- Covers the steel palm rest in front of a rack console's keyboard, so that hands rest on something less cold than painted metal and don't wear the paint.
- Datum: x from the tray's centreline; y forwards from the keys' front edge.
- Steel top: its front edge is at y = 124 in the middle and 115 at x = ±170. Corner screws at x = ±192, y 93 stay accessible.
- Touchpad with buttons: x -77.5 to -17.5, y 11 to 72, used with the fingertips.
- A 7 mm hole in the steel at x 30, y 99 must be hidden.
- The screen's keys slide past 1.7 above the steel.
- Hands press with up to 100 N. Skin oil, cleaning cloths.
- 2,000 a year.

A cushion is out of the question with 1.7 mm above the steel. A self-adhesive polycarbonate film, 0.3 thick, leaves 1.4. It conducts heat far less than steel, takes the rubbing of sleeves, and wipes clean. The steel under it carries the 100 N.

The pad is 340 wide, which keeps it inside the corner screws. It starts 12 in front of the keys. Its front edge is a shallow curve, from y = 91 at the sides to 107 in the middle. It stays well back from the steel's edge, where fingers would peel it, and covers the 7 mm hole with 4 to spare.

Round the touchpad the film is cut away with a 7 mm margin, so a fingertip doesn't catch its edge. The cut-out is open towards the keys, since a strip there would be only a sliver. In front of it 27 of film remains, which holds the two halves together while the pad is laid on. A steel-rule die cuts the whole outline in one stroke.

The part in FreeCAD (millimetres):

```python
"""Palm pad. X runs to the typist's right. Y runs back towards the keys, whose front edge is at y = 84: the brief's y is 84 minus this y. The glued face is on z = 0."""

import FreeCAD as App
import Part
from FreeCAD import Vector

FILM_T = 0.3
TOUCH_X, TOUCH_W, TOUCH_Y, CLICK_Y = -47.5, 60, (32, 73), (12, 30)
PALM_X, PALM_Y = 170, (-23, -7, 72)


def about(centre, size):
    return centre - size / 2, centre + size / 2


def bowed_plate(x0, x1, middle, corner, end):
    """A film-thick plate whose front edge bows out to y = middle."""
    sides = Part.makePolygon([
        Vector(x1, corner, 0),
        Vector(x1, end, 0),
        Vector(x0, end, 0),
        Vector(x0, corner, 0),
    ])
    bow = Part.Arc(
        Vector(x0, corner, 0),
        Vector((x0 + x1) / 2, middle, 0),
        Vector(x1, corner, 0),
    ).toShape()
    return Part.Face(Part.Wire(sides.Edges + [bow])).extrude(Vector(0, 0, FILM_T))


def touch_window(play):
    """The touchpad and its bowed buttons."""
    x0, x1 = about(TOUCH_X, TOUCH_W + 2 * play)
    return bowed_plate(x0, x1, CLICK_Y[0] - play, CLICK_Y[0] + 6 - play, TOUCH_Y[1] + play)


middle, corner, end = PALM_Y
pad = bowed_plate(-PALM_X, PALM_X, middle, corner, end).cut(touch_window(7))

result = pad
Part.show(result)
```
